Inside each rotor of a 690 V switch, a small insulating piece keeps four copper blades in place and sets how far their contact domes close when the switch is open. The rotor has an opening 16.2 mm wide and 14.5 mm high straight through its hub, between outside flats 20 mm apart; the piece goes in through it and must not slide out. Two blades lie on each face, 8.1 mm between centres, each with a central peg 3 mm in diameter and 1.3 mm high. Springs press each blade down with about 44 N. Domes 0.7 mm high, 20 mm from the axis, must wait 3.5 mm apart. Fixed contacts begin 16.5 mm from the axis, and everything else must turn inside them. The yearly number is 90,000.

The thickness does the main job: 3.5 mm between domes plus two dome heights of 0.7 mm gives 4.9 mm. Compression-moulded SMC keeps that size under the springs and insulates; the piece is moulded flat.

- Two through holes of 3.3 mm, 8.1 mm apart, each take a peg from both faces. The pegs use 2.6 of the 4.9 mm, so they don't meet.
- Ears at both ends are 19.2 mm wide, more than the opening's 16.2 mm, but its diagonal is 21.7 mm. The piece passes through on the slant, at about 41 degrees, and a twist brings the ears onto the flats. No fastener is needed.
- The ears are 20.2 mm apart inside, 0.2 mm more than the flats, and only 2.2 mm thick, which lets them pass the opening.
- At 25 mm long, the ear corners turn at a radius of 15.8 mm, inside the fixed contacts.

CAD program (CadQuery, mm):

```python
"""Locator. It passes the rotor's opening diagonally, and a twist brings its ears onto the flats."""

import cadquery as cq

DRAFT = 0.5
PLAY = 0.3
FIT = 0.1
BAR_T = 4
OPENING_W = 16.2
HUB_FLATS = 20
BLADE_PITCH = OPENING_W / 2
DOME_H = 0.7
PEG_D = 3
LOCATOR_L = 25
LOCATOR_W = 14
EAR_SPAN = 19.2
EAR_T = 2.2
LOCATOR_T = BAR_T + 2 * DOME_H - 0.5  # the open domes stand 0.5 closer than the terminal is thick

ear_x0 = HUB_FLATS / 2 + FIT
ear_x1 = LOCATOR_L / 2
ear_x = (ear_x0 + ear_x1) / 2

eared = (
    cq.Sketch()
    .rect(LOCATOR_L, OPENING_W - PLAY)
    .push([(-ear_x, 0), (ear_x, 0)])
    .rect(ear_x1 - ear_x0, EAR_SPAN)
    .reset()
    .clean()
    .vertices()
    .fillet(0.3)
    .reset()
)
core = cq.Sketch().rect(LOCATOR_L - 1, LOCATOR_W).vertices().fillet(1).reset()

result = (
    cq.Workplane("XY")
    .placeSketch(eared)
    .extrude(EAR_T / 2, both=True, taper=DRAFT)
    .placeSketch(core)
    .extrude(LOCATOR_T / 2, both=True, taper=DRAFT)
    .pushPoints([(0, -BLADE_PITCH / 2), (0, BLADE_PITCH / 2)])
    .circle((PEG_D + PLAY) / 2)
    .cutThruAll()
)
```
